In each fork of a pallet truck a rod pulls the load rollers down. Its length is set by a screw. Your piece joins that screw to the rod's flat bar, and carries 48 kN of tension at every lift.

Take the rod's axis as datum. At one end an M30 × 2 right-hand screw enters by 28 to 32 mm, depending on the setting, and a lock nut 36 across flats tightens against your face. At the other end, 58 mm away, a 70 × 15 bar of structural steel is butt-welded on, centred on the axis with its 70 mm side level.

Room is short. With the forks down, pallet boards pass 20.6 mm below the axis and the fork's top lies 34.8 mm above it. Plates stand 49 mm to either side. Dust gets in. We need 200 a year.

The boards 20.6 mm below the axis limit the height, so the socket is a plain block 40 high, 70 wide and 58 long. The 70 matches the bar, which lets the weld run over its full width.

S355 flat bar, sawn to length, suits both the weld and the load. Through the thread, 70 × 40 less the 30 mm hole leaves 2,093 mm², so 48 kN gives 23 MPa.

The thread is 35 deep, 3 more than the screw's deepest setting. The drilled core goes 6 further, to leave room for the tap. With the drill's point it ends more than 8 mm short of the welded face, so the hole never opens into the weld.

The thread is drilled and tapped after welding, in line with the bar. If it were cut first, weld distortion would tilt the screw, and the rod would bend at each lift.

The part in CadQuery (millimetres):

```python
"""Rod socket."""

import cadquery as cq

ROD_W = 70
ADJUSTER_D = 30
ADJUSTER_PITCH = 2
ROD_SOCKET_H, ROD_SOCKET_L, ROD_TAP = 40, 58, 35  # sockets and screw lie where the rod has most room between the fork's top and a pallet's bottom boards
ROD_DRILL = ROD_TAP + 3 * ADJUSTER_PITCH


def rod_thread():
    """The blind thread of the rod's screw."""
    r, core = ADJUSTER_D / 2, (ADJUSTER_D - ADJUSTER_PITCH) / 2
    return (
        cq.Workplane("XZ")
        .polyline([(0, -1), (r, -1), (r, ROD_TAP), (core, ROD_TAP), (core, ROD_DRILL), (0, ROD_DRILL + 0.6 * core)])
        .close()
        .revolve(360, (0, 0), (0, 1))
    )


socket = (
    cq.Workplane("XY")
    .box(ROD_W, ROD_SOCKET_H, ROD_SOCKET_L, centered=(True, True, False))
    .cut(rod_thread())
)

result = socket
```
